A small lens inside a microscope body needs a mount. The lens is 18 mm across, with a 3.5 mm rim and a crown 1 mm higher, and lies flat side down on a vertical optical axis. Measure from that axis and from the lens's lower face. The body's back wall is 14 mm behind the axis, with two M3 threads 13.5 mm to either side and 3 mm up; it is open only from the front.

A filter swings past on the left. Its pivot is 61 mm left and 62 mm down, and it sweeps a radius of 72 mm. The light needs a free opening of 15 mm, and shiny surfaces near it give glare. The load is only the lens's 3 g. Thirty a year.

The filter limits this part on its lower left corner. A block 34 mm wide, reaching 1 mm below the lens, has that corner 75.2 mm from the pivot and clears the swing by about 3 mm. A much wider block would be struck.

So the holder is a small block of 6061, 34 x 25 x 8 mm, milled from bar and anodised black against glare. It is bored 18.1 mm, leaving 0.05 mm round the lens for glue. The bore ends on a ledge 1 mm wide and 1 mm thick, with a free opening of 16 mm. The seat is 7 mm deep, so the lens with its crown lies 2.5 mm below the top and is protected.

Two 3.4 mm holes run from front to back through the whole block, since a screwdriver reaches it only from the front. They pass the lens's bore with 2.7 mm of metal between.

CAD program (OpenSCAD, mm):

```openscad
// Relay holder. z = 0 is the lens's seat.

$fn = 96;

eps = 0.01;

M3_CLEARANCE = 3.4;
SCOPE_ROOM_BACK = 14;
RELAY_D = 18;
RELAY_FRONT = -11;
RELAY_SCREWS = [for (x = [-13.5, 13.5]) [x, 3]];  // x, z

WIDTH = 34;
BOTTOM = -1;
TOP = 7;


module body() {
    translate([-WIDTH / 2, RELAY_FRONT, BOTTOM])
        cube([WIDTH, SCOPE_ROOM_BACK - RELAY_FRONT, TOP - BOTTOM]);
}


module bore(d, z0, z1) {
    translate([0, 0, z0])
        cylinder(d = d, h = z1 - z0);
}


// Clearance holes for screws, from front to back.
module screw_holes() {
    for (spot = RELAY_SCREWS)
        translate([spot[0], RELAY_FRONT - eps, spot[1]])
            rotate([-90, 0, 0])
                cylinder(d = M3_CLEARANCE, h = SCOPE_ROOM_BACK - RELAY_FRONT + 2 * eps);
}


difference() {
    body();
    bore(RELAY_D - 2, BOTTOM - eps, eps);
    bore(RELAY_D + 0.1, 0, TOP + eps);
    screw_holes();
}
```
